A scooter's centrifugal clutch needs 300,000 friction linings a year, one for each shoe. It grips a steel bell of 107 mm bore.

Take the clutch axis and the shoe's lower face as datum, with the clutch at rest. The shoe's back is a cone: radius 49.5 mm at height 0, leaning inward by 1 degree, 16.5 mm high, with 88 degrees of arc for the lining. The lining sits there. The bell's mouth edge lies 0.2 mm below the datum, and the lining must stay inside it.

At rest it must clear the bell by 0.5 to 1 mm. It may lose 1 mm to wear. The drive needs a friction of about 0.35, and at 9,000 rpm the shoe presses the lining outward with up to 4.5 kN. The bell gets hot, and the ends mustn't snatch.

Heat and pressure point to a thermoset, so I hot-press the lining in bakelite. Its friction of 0.35 has to be proved by test.

The face is at radius 52.7, which clears the bell by 0.8 mm. That makes the lining 3.2 mm thick at the foot and leaves over 2 mm after the allowed wear. The back copies the shoe's cone and is bonded to it with an even film of glue.

The full face covers 72 degrees. Over the rest, each end ramps down to 1 mm above the shoe, so no square edge meets the bell. Once bedded in, 4.5 kN on about 62 x 15 mm is roughly 5 MPa, well below what crushes this material. When new, the smaller radius touches the bell only over a narrow band.

The lining starts 1 mm above the shoe's foot, so the bell covers it by 1.2 mm. Its upper and lower faces lean by 2 degrees and its end faces by 5, to leave the mould.

The part in CadQuery (millimetres):

```python
"""Lining."""

from math import cos, radians, sin, tan
import cadquery as cq

SHOE_R = 49.5
SHOE_H = 16.5
TOE_ANGLE = 112.5
DRAFT = 1
LINING_R, LINING_ANGLE, LINING_RAMP, LINING_TIP, LINING_FOOT = 52.7, 24.5, 8, 1, 1


def polar(r, angle, z=0):
    return cq.Vector(r * cos(radians(angle)), r * sin(radians(angle)), z)


def turned(*points):
    """A solid of revolution about z, from (radius, z) corners."""
    return cq.Workplane("XZ").polyline(points).close().revolve(360, (0, 0, 0), (0, 1, 0))


MID_ANGLE = (LINING_ANGLE + TOE_ANGLE) / 2


def lining_seat():
    """The cone of the shoes' drafted backs."""
    lean = tan(radians(DRAFT))
    return turned((0, 0), (SHOE_R, 0), (SHOE_R - SHOE_H * lean, SHOE_H), (0, SHOE_H))


half, lean = TOE_ANGLE - MID_ANGLE, tan(radians(2 * DRAFT))
tip = polar(SHOE_R + LINING_TIP, half - 1.5)
heel = tip + polar(3, 175)
face_end = polar(LINING_R, half - LINING_RAMP)

result = (
    cq.Workplane("XY")
    .moveTo(0, 0)
    .lineTo(heel.x, -heel.y)
    .lineTo(tip.x, -tip.y)
    .lineTo(face_end.x, -face_end.y)
    .threePointArc((LINING_R, 0), (face_end.x, face_end.y))
    .lineTo(tip.x, tip.y)
    .lineTo(heel.x, heel.y)
    .close()
    .extrude(SHOE_H)
    .intersect(
        turned(
            (SHOE_R - 1, LINING_FOOT),
            (SHOE_R + 4, LINING_FOOT + 5 * lean),
            (SHOE_R + 4, SHOE_H - 5 * lean),
            (SHOE_R - 1, SHOE_H),
        )
    )
    .cut(lining_seat())
)
```
